We need the hollow pivot on the free side of a robot's shoulder joint. It is fixed in the arm's leg and carries the inner ring of a ball bearing. The arm's wiring and two air hoses pass through it and twist as the joint swings ±120°.

Take the leg's outer floor as z = 0, with z pointing outward.

- Leg: floor 6.5 thick, bore 54 H7, six M4 threads on a 65 circle. Screws go in from outside.
- Bearing: 50 × 65 × 7, from z −8 to −15. Its outer ring slides in the shoulder, so there is no end load. The ring may be backed up to 54 across.
- Wiring: at least 40 clear.

Radial load is up to 2.4 kN at the bearing. Greased wires, indoors. 900 pieces yearly.

Bearing bore and wiring fix most of the section: 50 outside and at least 40 inside. I choose a 42 bore, which leaves a 4 mm wall. At the flange, 2.4 kN × 11.5 mm = 27.6 N m on that tube is under 5 MPa, so the wall has ample strength.

C45 bar is turned, with journal and spigot cut in one chucking so that they run true to each other. The bearing seat is then ground with the part trued on its spigot, or that truth would be lost. The journal is 50.02 for a light press on the inner ring, and the spigot is 53.96 to slip into the leg. The step between them, at z −8, backs the ring. A plain corner at this step would give the grinding wheel no relief, and a fillet left there that is larger than the ring's 0.3 corner would hold the ring off the step. So the journal has a groove beside the step, 1 wide and 0.2 deep, for the wheel to run out into. The wall under it is still 3.8 mm.

The flange is 75 across and 3 thick, just enough to carry M4 heads on the 65 circle. Both mouths of the bore open in cones, to 44 inside and 48 outside, so the twisting wires don't bear on a sharp edge.

The model, in build123d:

```python
"""J2 trunnion."""

import math
from collections import namedtuple
from build123d import *

LEAD_IN = 0.5
SLIP = 0.04
TRUNNION_FIT = 0.02
PITCH = {3: 0.5, 4: 0.7, 5: 0.8, 6: 1}
CLEAR = {3: 3.4, 4: 4.5, 5: 5.5, 6: 6.6, 8: 9}
CENTRE = [(0, 0)]
Holes = namedtuple("Holes", "kind way level points d depth swing", defaults=[(0, 0, 0)])  # drill, tap, ream, sink, recess or seat
Flat = namedtuple("Flat", "way level corners height")  # all metal inside the outline goes, up to this height over the level
Turned = namedtuple("Turned", "outside inside cuts chamfer grooves", defaults=[(), (), 0.4, ()])  # (diameter, z), rising; grooves: (diameter, from, to)


def ring_of(pcd, count, start=0, about=(0, 0)):
    turns = [math.radians(start + 360 * k / count) for k in range(count)]
    return [(about[0] + pcd / 2 * math.cos(t), about[1] + pcd / 2 * math.sin(t)) for t in turns]


def tangents(corners):
    """The outward angle of the straight that leaves each corner."""
    return [math.atan2(b[1] - a[1], b[0] - a[0]) - math.acos((a[2] - b[2]) / math.dist(a[:2], b[:2])) for a, b in zip(corners, corners[1:] + corners[:1])]


CHEEK = 46
RIGHT_FLOOR = -54
J2_TRUNNION_D = 54
TRUNNION_FLANGE = 3
RELIEF_WIDE, RELIEF_DEEP = 1, 0.2  # groove in the journal beside its step, for the grinding wheel
J2_TRUNNION_SCREWS = ring_of(65, 6)


def steps(z, *runs):
    """A stepped profile from z upward; each run is a diameter and the z at which it ends. A small step is a lead-in cone."""
    profile = [(runs[0][0], z)]
    for (d, end), (next_d, _) in zip(runs, runs[1:]):
        cone = 0.8 * (abs(next_d - d) < 0.7)
        profile += [(d, end - cone * (d < next_d)), (next_d, end + cone * (d > next_d))]
    return profile + [runs[-1]]


def trunnion(flange, body, journal, bore, screws, screw):
    """z = 0 is the floor of the right leg."""
    end = CHEEK + RIGHT_FLOOR - 7
    return Turned(steps(end, (journal + TRUNNION_FIT, CHEEK + RIGHT_FLOOR), (body - SLIP, 0), (flange, TRUNNION_FLANGE)),
                  [(bore + 2, end), (bore, end + 1.5), (bore, -1), (bore + 2, 1.5), (bore + 6, TRUNNION_FLANGE)],
                  [Holes("drill", "+z", TRUNNION_FLANGE, screws, CLEAR[screw], TRUNNION_FLANGE)],
                  grooves=[(journal + TRUNNION_FIT - 2 * RELIEF_DEEP, CHEEK + RIGHT_FLOOR - RELIEF_WIDE, CHEEK + RIGHT_FLOOR)])


J2_TRUNNION = trunnion(75, J2_TRUNNION_D, 50, 42, J2_TRUNNION_SCREWS, 4)


def direction(way):
    return Vector(*[float(way[0] + "1") * (axis == way[1]) for axis in "xyz"])


def across(way, level):
    """The sketch plane across an axis."""
    return {"x": Plane.YZ.offset(level), "y": Plane.XZ.offset(-level), "z": Plane.XY.offset(level)}[way[-1]]


def spots(way, level, points=CENTRE):
    """Places on a face, their z pointing out of it."""
    plane = across(way, level)
    return [Plane(plane.from_local_coords(p), plane.x_dir, direction(way)).location for p in points]


def outline(corners, way="z", level=0, inset=0):
    def rim(corner, angle):
        return corner[0] + (corner[2] - inset) * math.cos(angle), corner[1] + (corner[2] - inset) * math.sin(angle)

    with BuildSketch(across(way, level)) as sketch:
        if len(corners) == 1:
            with Locations(corners[0][:2]):
                Circle(corners[0][2] - inset)
        else:
            out = tangents(corners)
            with BuildLine():
                for k, corner in enumerate(corners):
                    if corner[2] != inset:
                        turn = (out[k] - out[k - 1]) % math.copysign(2 * math.pi, corner[2])
                        ThreePointArc(*[rim(corner, out[k - 1] + turn * f) for f in (0, 0.5, 1)])
                    Line(rim(corner, out[k]), rim(corners[(k + 1) % len(corners)], out[k]))
            make_face()
    return sketch.sketch


def places(holes):
    swing = holes.swing if isinstance(holes.swing, Location) else Rot(*holes.swing)
    return [swing * spot for spot in spots(holes.way, holes.level, holes.points)]


def pilot(holes):
    """Diameter and depth of the drill that goes before a tap or a reamer."""
    if holes.kind == "tap":
        return holes.d - PITCH[holes.d], holes.depth + 2 * PITCH[holes.d]
    return holes.d - 0.2, holes.depth + 1


def machine(cuts):
    for cut in cuts:
        if isinstance(cut, Flat):
            extrude(outline(cut.corners, cut.way, cut.level), amount=cut.height, dir=direction(cut.way), mode=Mode.SUBTRACT)
            continue
        r = cut.d / 2
        wall = [(r + LEAD_IN, 0), (r, -LEAD_IN)] if cut.kind == "seat" else [(r, 0)]
        wall.append((r, -cut.depth))
        if cut.kind in ("tap", "ream"):
            d, depth = pilot(cut)
            wall += [(d / 2, -cut.depth), (d / 2, -depth)]
        tool = spun([(0, 0), *wall, (0, wall[-1][1])])
        with Locations(*places(cut)):
            add(tool, mode=Mode.SUBTRACT)


def spun(section):
    with BuildPart() as body:
        with BuildSketch(Plane.XZ):
            with BuildLine():
                Polyline(section, close=True)
            make_face()
        revolve(axis=Axis.Z)
    return body.part


def lathe_section(shape):
    """Outside and inside of a turned piece as (radius, z), both rising, each square outer corner chamfered."""
    outer = [(d / 2, z) for d, z in shape.outside]
    inner = [(d / 2, z) for d, z in shape.inside] or [(0, outer[0][1]), (0, outer[-1][1])]
    loop, sides = [Vector(p) for p in outer + inner[::-1]], ([], [])
    for k, p in enumerate(loop):
        come, go = p - loop[k - 1], loop[(k + 1) % len(loop)] - p
        size = min(shape.chamfer, 0.4 * come.length, 0.4 * go.length)
        square = p.X > 0 and come.normalized().cross(go.normalized()).Z > 0.99
        sides[k >= len(outer)].extend((q.X, q.Y) for q in ([p - come.normalized() * size, p + go.normalized() * size] if square else [p]))
    return sides[0], sides[1][::-1]


def ring(bore, od, start, end):
    return spun([(bore / 2, start), (od / 2, start), (od / 2, end), (bore / 2, end)])


shape = J2_TRUNNION

outer, inner = lathe_section(shape)
with BuildPart() as piece:
    add(spun(outer + inner[::-1]))
    for d, start, end in shape.grooves:
        add(ring(d, 2 * d, start, end), mode=Mode.SUBTRACT)
    machine(shape.cuts)

result = piece.part
```
